This part closes the underside of a robot arm's base, so that water on the table cannot reach the motor above it.

- The base has a round recess, 158.6 mm across and 3.2 mm deep from the floor. Inside 155.5 mm it is 1 mm deeper, for a foam gasket that must be squeezed from 1.5 to 1 mm.
- Six M3 threads lie on a 147 mm circle, the first at 30°. They are 7 mm deep from the recess's deeper face.
- Nothing may stand below the floor face, as the base is bolted flat to a table.
- IP67: 1 m of water, or 10 kPa.
- It comes off for service with a hex key.
- Quantity: 2,000 a year.

A flat disc does the job, laser cut from 3 mm 5052-H32, which resists corrosion without paint. At 158 mm diameter it drops into the recess with 0.3 mm of play all round. Its outer 1.25 mm rests on the casting's ledge, so the gasket stops at about 1 mm as long as the screws are turned lightly.

With 3 mm in a 3.2 mm recess, the plate stays 0.2 mm clear of the table. That leaves no room for screw heads, so the six holes are countersunk to 6.9 mm for M3 × 10 flat heads.

Water at 10 kPa presses the disc up against the casting's ledge and bends it inside that. For a supported disc of 77.75 mm radius the stress is 1.24 × 0.01 × 77.75²/3² = 8.3 MPa, which is small for this alloy.

CAD program (CadQuery, mm):

```python
"""Base plate. Closes the base from below. Drawn upside down: z = 0 is the face on the gasket, and the countersunk face at z = 3 looks to the floor."""

import math
import cadquery as cq

CLEARANCE = {2: 2.4, 2.5: 2.9, 3: 3.4, 4: 4.5, 5: 5.5, 6: 6.6, 8: 9}


class Bolts:
    """A circle of socket screws: thread, length, number of places, circle, the angle of the first, and the places that stay empty."""

    def __init__(self, m, length, count, circle, start=0, empty=()):
        self.m = m
        self.length = length
        self.count = count
        self.circle = circle
        self.start = start
        self.empty = empty

    @property
    def points(self):
        return [polar(self.circle / 2, self.start + 360 * k / self.count) for k in range(self.count) if k not in self.empty]

    @property
    def name(self):
        return f"Screw M{self.m}x{self.length}"


def polar(radius, angle):
    return radius * math.cos(math.radians(angle)), radius * math.sin(math.radians(angle))


BASE_PLATE_D = 158
BASE_PLATE_T = 3
BASE_PLATE_BOLTS = Bolts(3, 10, 6, 147, 30)

COUNTERSINK = 2.24 * BASE_PLATE_BOLTS.m + 0.2

hole = CLEARANCE[BASE_PLATE_BOLTS.m]

result = (
    cq.Workplane("XY")
    .circle(BASE_PLATE_D / 2)
    .extrude(BASE_PLATE_T)
    .faces(">Z")
    .workplane(origin=(0, 0, BASE_PLATE_T))
    .pushPoints(BASE_PLATE_BOLTS.points)
    .cskHole(hole, COUNTERSINK, 90)
)
```
